- In a robot's forearm joint, a fixed steel tube of 45 mm bore carries a torch cable and four motor leads. This part keeps them apart.
- Datum: the tube's rear face, forward positive. The tube ends at 115 mm. Angles run anticlockwise as seen from the front.
- The torch cable is 28 mm thick and turns in the middle.
- A stiff conduit, 32 mm outside and 30 inside, continues forward from 95 mm. This part must hold its rear end and keep it from turning.
- The leads are 5.5 mm thick, already have their plugs on, and arrive from behind between 100° and 190° round the axis. They must not turn or touch the cable.
- The rear face has two M4 threads 31 mm from the axis, at 220° and 262°. A motor stands at 0°.
- 500 a year.

The conduit leaves 6.5 mm of the tube's bore all round, so 5.5 mm leads fit only if each has its own place. The guide fills the bore at 44.6 mm and has four lengthwise grooves on a 38.6 mm circle, 30° apart. Each opens outward through a 4.8 mm mouth: a lead snaps in from the side, plug and all, and the steel tube then closes the groove.

The cable runs in a 29.6 mm bore. At the front, a 32.2 mm socket takes the conduit, glued from 95 mm on. The wall between grooves and socket would be only 0.4 mm there, so the grooves open onto the conduit. Behind the tube the guide narrows to 33 mm, level with the groove floors, and the leads lie in without a step. A 5 mm tab takes the two screws.

Printing PA12 powder makes keyhole grooves, stepped bore and tab in one piece. 500 a year would hardly pay for a mould with those cores.

CAD program (OpenSCAD, mm):

```openscad
// Lead guide. z runs forward along the tube's axis; the tube's rear face, the datum, lies at z = 191.

$fn = 96;
eps = 0.01;

J4_BACK = 208;
ROOT_X = 297;
J4_TUBE_BORE = 45;
J4_PLATE = 12;
CONDUIT = [30, 32];
CONDUIT_X = ROOT_X - 11;
J4_TUBE_FACE = J4_BACK - J4_PLATE;
J4_TUBE_END = ROOT_X + 9;
J4_TUBE_GRIP = 5;
J4_TUBE_BACK = J4_TUBE_FACE - J4_TUBE_GRIP;

CONDUIT_BOLT_ANGLES = [-98, -140];
CONDUIT_BOLT_RADIUS = 31;
CONDUIT_GRIP = 5;
CLEARANCE = 4.5;  // M4

LEAD_D = 5.5;  // the four motor leads, and their grooves in the guide
LEAD_CIRCLE = 38.6;
LEAD_ANGLES = [190, 160, 130, 100];
GUIDE_X = [150, J4_TUBE_END + 6];

start = GUIDE_X[0];
end = GUIDE_X[1];
inside = CONDUIT[0] - 0.4;
socket = CONDUIT[1] + 0.2;
head = J4_TUBE_BORE - 0.4;
neck = LEAD_CIRCLE - LEAD_D - 0.1;
back = J4_TUBE_BACK - CONDUIT_GRIP;

// A profile of [diameter, height] pairs, revolved about z.
module turned(profile) {
    rotate_extrude()
        polygon([for (p = profile) [p[0] / 2, p[1]]]);
}

module polar(radius, angle) {
    rotate(angle) translate([radius, 0]) children();
}

module body() {
    turned([
        [inside + 4, start], [neck + 4, start], [neck + 4, start + 2],
        [neck, start + 8], [neck, back - 14], [head, back],
        [head, end - 3], [head - 4, end],
        [socket + 1, end], [socket, end - 1], [socket, CONDUIT_X],
        [inside, CONDUIT_X], [inside, start + 6]
    ]);
}

module tab() {
    translate([0, 0, back])
        linear_extrude(CONDUIT_GRIP)
            difference() {
                hull() {
                    for (angle = CONDUIT_BOLT_ANGLES)
                        polar(CONDUIT_BOLT_RADIUS, angle) circle(6);
                    polar(LEAD_CIRCLE / 2, -119) circle(3);
                }
                for (angle = CONDUIT_BOLT_ANGLES)
                    polar(CONDUIT_BOLT_RADIUS, angle) circle(d = CLEARANCE);
            }
}

module grooves() {
    translate([0, 0, back - 20])
        linear_extrude(end - back + 20 + eps)
            for (angle = LEAD_ANGLES)
                polar(LEAD_CIRCLE / 2, angle) {
                    circle(LEAD_D / 2 + 0.05);
                    translate([0, -(LEAD_D - 0.7) / 2])
                        square([LEAD_D, LEAD_D - 0.7]);
                }

    // along the socket the grooves are open to the conduit
    translate([0, 0, CONDUIT_X])
        linear_extrude(end - CONDUIT_X + eps)
            for (angle = LEAD_ANGLES)
                polar(LEAD_CIRCLE / 2, angle)
                    translate([-LEAD_D, -(LEAD_D - 1.5) / 2])
                        square([LEAD_D + eps, LEAD_D - 1.5]);
}

difference() {
    union() {
        body();
        tab();
    }
    grooves();
}
```
